- Clamps the outer ring of a motor's locating bearing, so that the rotor keeps its place along the axis when the aluminium seat grows with heat and loosens.
- Datum: shaft axis, angles from the horizontal; the bearing's front face is z = 0.
- Bearing 6203: outside 40, inner ring 24.4 and turning. The outer ring's bare face runs from Ø33 to about Ø38.8.
- The ring stands 0.15 proud of the hub round it.
- Three M3 threads in the hub at radius 24.2, at 0°, 120° and 240°.
- Insulating carriers stand at 75° and 165°, each 24° wide, from radius 27.9 outward.
- A spring pushes the rotor away from this part with 125 N.
- Inside a closed motor, up to 110 °C.
- Quantity: 30,000 a year.

A flat ring with three screw lobes does this, and a flat ring can be stamped in one progressive die. Steel S355, 2 thick, is stiff enough to bridge the 0.15 step and keep pressing on the bearing. Zinc plating protects the cut edges.

The bore is Ø35. It clears the turning inner ring by 5.3 all round and still covers the outer ring's face by about 1.9.

The plate's edge runs at radius 24.2, through the screw centres, and swells to lobes of 4.8 radius round the 3.4 holes. The lobes reach radius 29, but they stand at 0°, 120° and 240°, away from the insulating carriers. Between them the edge stays 3.7 inside the carriers. Radii of 3 join lobes and ring, so the die has no sharp inner corners.

The model, in build123d:

```python
"""Bearing cap."""

from math import cos, hypot, radians, sin
from build123d import *

CLEAR = {2.5: 2.9, 3: 3.4, 4: 4.5, 5: 5.5}
CAP_T = 2
CAP_BORE = 35
CAP_SCREW_R = 24.2


def polar(r, angle):
    return r * cos(radians(angle)), r * sin(radians(angle))


CAP_SCREWS = [polar(CAP_SCREW_R, angle) for angle in (0, 120, 240)]

with BuildPart() as cap:
    with BuildSketch() as outline:
        Circle(CAP_SCREW_R)
        with Locations(CAP_SCREWS):
            Circle(4.8)
        fillet(outline.vertices().filter_by(lambda v: abs(hypot(v.X, v.Y) - CAP_SCREW_R) < 0.01), 3)
        Circle(CAP_BORE / 2, mode=Mode.SUBTRACT)
        with Locations(CAP_SCREWS):
            Circle(CLEAR[3] / 2, mode=Mode.SUBTRACT)
    extrude(amount=CAP_T)

result = cap.part
```
